Sitters' forearms rest on the long sides of a white table board, and chairs and other tables bump them, so the sawn faces there need a covering, 4,000 pieces a year. Each face is flat, 1,596 mm long and 28 mm high, and at both ends a strip on the short side runs across and hides the end of this one. The covering may stand out by no more than 3 mm, since tables are pushed together.

I choose black ABS, which is tough enough for bumps and is extruded as a continuous strip, so that a piece needs only a square cut at 1,596 mm.

The strip is 2 mm thick and 28 mm high, flush with both faces of the board. Its back is flat and plain, for glue along the whole length. Both outer corners carry a 1 mm bevel, which takes the sharpness off under a forearm and still leaves a 1 mm edge against the board. The section is symmetrical, so a strip can't be fitted upside down.

The model, in CadQuery:

```python
"""Long edge."""

import cadquery as cq

LENGTH = 1600
TOP_T = 28
EDGE_T, EDGE_BEVEL = 2, 1
BOARD_L = LENGTH - 2 * EDGE_T
EDGE_SECTION = [(0, 0), (EDGE_T - EDGE_BEVEL, 0), (EDGE_T, EDGE_BEVEL), (EDGE_T, TOP_T - EDGE_BEVEL), (EDGE_T - EDGE_BEVEL, TOP_T), (0, TOP_T)]
length = BOARD_L

strip = cq.Workplane("YZ").polyline(EDGE_SECTION).close().extrude(length / 2, both=True)

result = strip
```
